One piece is used twice in a 65 g walking toy: flat as the deck, and leaning as the face. Datum: plate centre, x across, y along.

- Four upright 2 mm legs, knurled, pressed in at x ±16.5, y ±27.5.
- Six brackets, 0.5 thick, on 2.3 x 4 tapping screws with 1 mm tips: x ±16.5, y ±2.5, ±12.5, ±17.5.
- A motor strap on the same screws: x ±2.5, y ±12.5.
- Two M2 screws pass freely at x ±2.5, y -27.5.
- As the face: two tapping screws at x ±2.5, y 2.5, and two stick-on eyes, 18 across, at x ±9.05, y 20.7.
- A 1.8 wire passes at (-7.5, 27.5); 1 mm leads pass at (16.5, 7.5), (16.5, 22.5), (12.5, 7.5) and (12.5, 27.5).
- Spare screw holes at 5 mm pitch along y.
- 100,000 a year, used indoors.

The eyes set the width: together they span 36.1 mm, so the plate is 38 wide. They reach y 29.7, so it is 60 long. That also leaves about 1.5 mm of plastic outside the leg holes.

It is moulded in ABS, which takes tapping screws well. At 2.5 mm thick, a 4 mm screw through a 0.5 mm bracket leaves just its 1 mm tip showing, so full thread fills the plate. Pilot holes are 1.9 mm and also pass the wire and the leads. The leg holes are 1.98 mm to grip the knurls, and the M2 holes 2.2 mm.

Both uses share one hole pattern: four full columns of twelve, with extra holes in three rows and one on the centre line at y 5. Between the columns, two windows of 30 x 8.5 mm save about 1.3 g. They stop at y 5, so the eyes have a solid end to stick to. Small chamfers at the holes lead screws and legs in.

CAD program (FreeCAD, mm):

```python
"""Plate."""

import FreeCAD as App
import Part
from FreeCAD import Vector

SIDES = (-1, 1)
GRID = 5
TIGHT_D = 1.98  # grips a rod's straight knurl, which is 2.1 over its crests
PILOT_D = 1.9  # takes a 2.3 tapping screw
BOLT_HOLE = 2.2
PLATE_L, PLATE_W, PLATE_T = 60, 38, 2.5
PLATE_CORNER, PLATE_EDGE, PLATE_SINK = 1.2, 0.3, 0.15
PLATE_ROWS = 12
FULL_ROWS = (0, 4, 11)  # counted from the end without windows
SIDE_COLUMN, MID_COLUMN = 16.5, GRID / 2
WINDOW_L, WINDOW_W, WINDOW_X, WINDOW_Y, WINDOW_CORNER = 30, 8.5, 9.5, -10, 0.4
ROW = [GRID * ((PLATE_ROWS - 1) / 2 - r) for r in range(PLATE_ROWS)]
CORNERS = [(side * SIDE_COLUMN, y) for side in SIDES for y in (ROW[-1], ROW[0])]
NECK_HOLES = [(side * MID_COLUMN, ROW[-1]) for side in SIDES]


def rims(part, d):
    """The circular edges of that diameter."""
    return [e for e in part.Edges if isinstance(e.Curve, Part.Circle) and abs(2 * e.Curve.Radius - d) < 1e-4]


def plate_holes():
    holes = [(side * x, y) for side in SIDES for x in (MID_COLUMN, SIDE_COLUMN) for y in ROW]
    holes += [(side * (MID_COLUMN + k * GRID), ROW[r]) for side in SIDES for k in (1, 2) for r in FULL_ROWS]
    return holes + [(0, GRID)]


def rounded_block(x, y, width, length, corner):
    """A block as thick as the plate, centred on x, y, with rounded upright edges."""
    block = Part.makeBox(width, length, PLATE_T, Vector(x - width / 2, y - length / 2, 0))
    upright = [e for e in block.Edges if abs(e.CenterOfMass.z - PLATE_T / 2) < 1e-4]
    return block.makeFillet(corner, upright)


def drills(places, d):
    """Cylinders that go right through the plate."""
    return [Part.makeCylinder(d / 2, PLATE_T + 2, Vector(x, y, -1)) for x, y in places]


plate = rounded_block(0, 0, PLATE_W, PLATE_L, PLATE_CORNER)
plate = plate.cut([rounded_block(side * WINDOW_X, WINDOW_Y, WINDOW_W, WINDOW_L, WINDOW_CORNER) for side in SIDES])
plate = plate.makeFillet(PLATE_EDGE, [e for e in plate.Edges if abs(e.CenterOfMass.z - PLATE_T / 2) > 1e-4])

pilots = [hole for hole in plate_holes() if hole not in CORNERS + NECK_HOLES]
plate = plate.cut(drills(pilots, PILOT_D) + drills(NECK_HOLES, BOLT_HOLE) + drills(CORNERS, TIGHT_D))
plate = plate.makeChamfer(PLATE_SINK, rims(plate, PILOT_D) + rims(plate, TIGHT_D))

result = plate
Part.show(result)
```
